- Product: a photo booth with a steel column that carries a camera bracket to one side of its top. This piece closes the column and holds the bracket.
- Datum: the middle of the column's top end.
- Column: steel tube, 100 mm wide, 50 deep, wall 1.5, cut square.
- Bracket: a flat upright strip, 35 wide. Its inner face is 76 to the left and its middle 7 forward. Two M6 screws enter from the left, 21 and 48 below the datum.
- A cable leaves the column's left side; keep above 67 below the datum.
- The screen's flat back is 28 forward of the datum and rises past the column's top; stay behind it.
- Load: a sideways knock of 80 N on the bracket, 233 above the datum, with no lasting bend.
- The bracket comes off for transport, with access from the left only.
- Quantity: 200 a year.

The strip stands 26 mm off the column's side, so the cap has to reach out and then turn down. One bend does it: a laser-cut plate, 54 deep, with a flange whose outer face is at 76. It is welded to the tube and powder coated.

The plate stands 2 mm proud of the tube on the three other sides, which leaves a ledge for the weld. In front, 1 mm is left to the screen's back.

The flange is 64 high from the plate's top. That takes both screws, with 12 mm below the lower one, and ends 7 mm above the cable's limit. Clinched M6 nuts sit on its inner side, because nobody can hold a nut there.

The knock acts 254 mm above the upper screw: 20.3 N m. Across the flange at that nut's hole, 4 mm thick, the stress is 20,300 / 121 = 168 MPa. S355 gives a margin of two; S235 would leave 1.4. The stronger steel needs a wider bend, so the inside radius is 8.

CAD program (build123d, mm):

```python
"""Column cap, drawn upside down: z points down from its top face, which lies 4 above the column's end, and +y is the rear. It reaches out to +x, the column's left, where its flange carries the camera bracket."""

from build123d import *

BRACKET_T = 3
YOKE_T, YOKE_R = 4, 8  # camera bracket and column cap, of S355: thickness and inside radius
YOKE_BEND = YOKE_R + YOKE_T
CLINCH = {3: (4.2, 6.3, 1.5), 4: (5.4, 7.9, 2), 5: (6.4, 8.7, 2), 6: (8.7, 11, 4)}  # hole, body, height
SCREEN_FACE = 16
RIM_T = 6
CASE_D = 55
CASE_Y = SCREEN_FACE + RIM_T
SCREEN_BACK = CASE_Y + CASE_D
COLUMN_W = 100
COLUMN_D = 50
COLUMN_R = 3
COLUMN_TOP = 1327
COLUMN_FRONT = SCREEN_BACK + BRACKET_T
COLUMN_Y = COLUMN_FRONT + COLUMN_D / 2
CAP_OVER, CAP_DROP, CAP_BOLT_ZS = 2, 64, (1306, 1279)
BRACKET_W = 160
BRACKET_Y = 98
UP = (0, 0, 1)
RIGHT = (1, 0, 0)
ON = (Align.CENTER, Align.CENTER, Align.MIN)


def flange(reach, length, height, t, turn=0, lap=0, angle=90, r=None):
    """A wall bent up by angle, on an inside radius r, from a sheet that lies on z = 0. Bent square, its outside is at x = reach before the turn; above the bend it is lap longer at each end."""
    r = r or t
    outer = r + t
    with BuildPart() as wall:
        with BuildSketch(Plane.XZ):
            with Locations((reach - outer, outer)):
                Circle(outer)
                Circle(r, mode=Mode.SUBTRACT)
                Polygon((0, 0), *[Vector(0, -2 * outer).rotate(Axis.Z, k * angle / 2) for k in range(3)], align=None, mode=Mode.INTERSECT)
        extrude(amount=length / 2, both=True)
        if height > outer:
            with Locations(Location((reach - outer, 0, outer), (0, 90 - angle, 0)) * Location((r + t / 2, 0, 0))):
                Box(t, length + 2 * lap, height - outer, align=ON)
    return wall.part.rotate(Axis.Z, turn)


def holes(d, points, way=UP, depth=12):
    """Cutters for round holes along way, each centred on its point."""
    return [Solid.make_cylinder(d / 2, depth, Plane(Vector(p) - Vector(way) * depth / 2, z_dir=way)) for p in points]


t, reach, depth = YOKE_T, BRACKET_W / 2 - YOKE_T, COLUMN_D + 2 * CAP_OVER
with BuildPart() as cap:
    with BuildSketch() as top:
        with Locations((reach - YOKE_BEND, 0)):
            Rectangle(reach - YOKE_BEND + COLUMN_W / 2 + CAP_OVER, depth, align=(Align.MAX, Align.CENTER))
        fillet(top.vertices().group_by(Axis.X)[0], COLUMN_R + CAP_OVER)
    extrude(amount=t)
    add(flange(reach, depth, CAP_DROP, t, r=YOKE_R))
    fillet(cap.edges().filter_by(Axis.X).group_by(Axis.Z)[-1], 5)
    add(holes(CLINCH[6][0], [(reach, BRACKET_Y - COLUMN_Y, COLUMN_TOP + t - z) for z in CAP_BOLT_ZS], RIGHT), mode=Mode.SUBTRACT)

result = cap.part
```
